Under the single button of a floor robot sits a piece that lights the button's windows and passes the finger's press to a switch on the board below. Take the board's top face as z = 0, on the switch's axis: the switch has a 3.5 mm button whose top is at z = 5, and needs 1.6 N over 0.25 mm; the cap above has a bore of 23.2 mm and a flat roof that crosses the axis at z = 19.1 and rises 8 degrees toward the rear, with windows up to 10 mm off the axis. The cap rests on the switch through this piece and is free to rise 0.45 mm. Status lamps stand on the board, which shouldn't show through when they are off; we build 50,000 a year.

Light and press go through one piece, so it has to be clear enough to glow and stiff enough to push. Smoked polycarbonate does both, and it hides the board when the lamps are off.

A disc of 22.8 mm drops into the cap's bore with 0.2 to spare all round and covers every window. It is 1.8 thick and slanted at the roof's 8 degrees, so it lies flat against the cap for gluing. A stem runs from its middle down to z = 5, where it meets the switch directly; if the stem comes out up to 0.45 too long, the cap rises and the switch stays unpressed. The stem is 4 mm at the disc and tapers to 3.7, which still covers the 3.5 mm button and leaves most of the disc open to the lamps.

It is injection moulded, with the parting line along the slanted disc. The stem's taper lets it draw.

The model, in build123d:

```python
"""Light guide. Smoked lens behind the cap; its stem presses the tact switch.

Here z = 0 is the floor under the robot: the board's top face lies at z = 60.1,
and the switch's axis at x = 0, y = -87.5. The rear is +y.
"""

import math
from build123d import *

CUT = Mode.SUBTRACT
KEEP = Mode.INTERSECT
RIB_DRAFT = 0.6
TOP = 83
BUTTON_Y, BUTTON_Z, BUTTON_TILT = -87.5, 80.6, 8
BUTTON_D = 26
BEZEL_FOOT = 73
BOARD_Z = 58.5
BOARD_T = 1.6
TACT_H = 5


def tan(degrees):
    return math.tan(math.radians(degrees))


def post(d, z0, z1, at=(0, 0), draft=RIB_DRAFT):
    """A round boss of diameter d at z0, narrowing toward z1."""
    plane, high = Plane((*at, z0), x_dir=(1, 0, 0), z_dir=(0, 0, z1 - z0)), abs(z1 - z0)
    return Solid.make_cone(d / 2, d / 2 - high * tan(draft), high, plane) if draft else Solid.make_cylinder(d / 2, high, plane)


def rod(d, z0, z1, at=(0, 0)):
    return post(d, z0, z1, at, 0)


def block(x0, x1, y0, y1, z0, z1):
    return Solid.make_box(abs(x1 - x0), abs(y1 - y0), abs(z1 - z0), Plane((min(x0, x1), min(y0, y1), min(z0, z1))))


BUTTON_FACE = Location((0, BUTTON_Y, BUTTON_Z), (BUTTON_TILT, 0, 0))


def under_button_face(drop=0):
    return BUTTON_FACE * block(-30, 30, -30, 30, -40, -drop)


with BuildPart() as guide:
    add(rod(BUTTON_D - 3.2, BEZEL_FOOT, TOP + 2, (0, BUTTON_Y)))
    add(under_button_face(1.4), mode=KEEP)
    add(under_button_face(3.2), mode=CUT)
    add(post(4, BUTTON_Z - 2.5, BOARD_Z + BOARD_T + TACT_H, (0, BUTTON_Y)))

result = guide.part
```
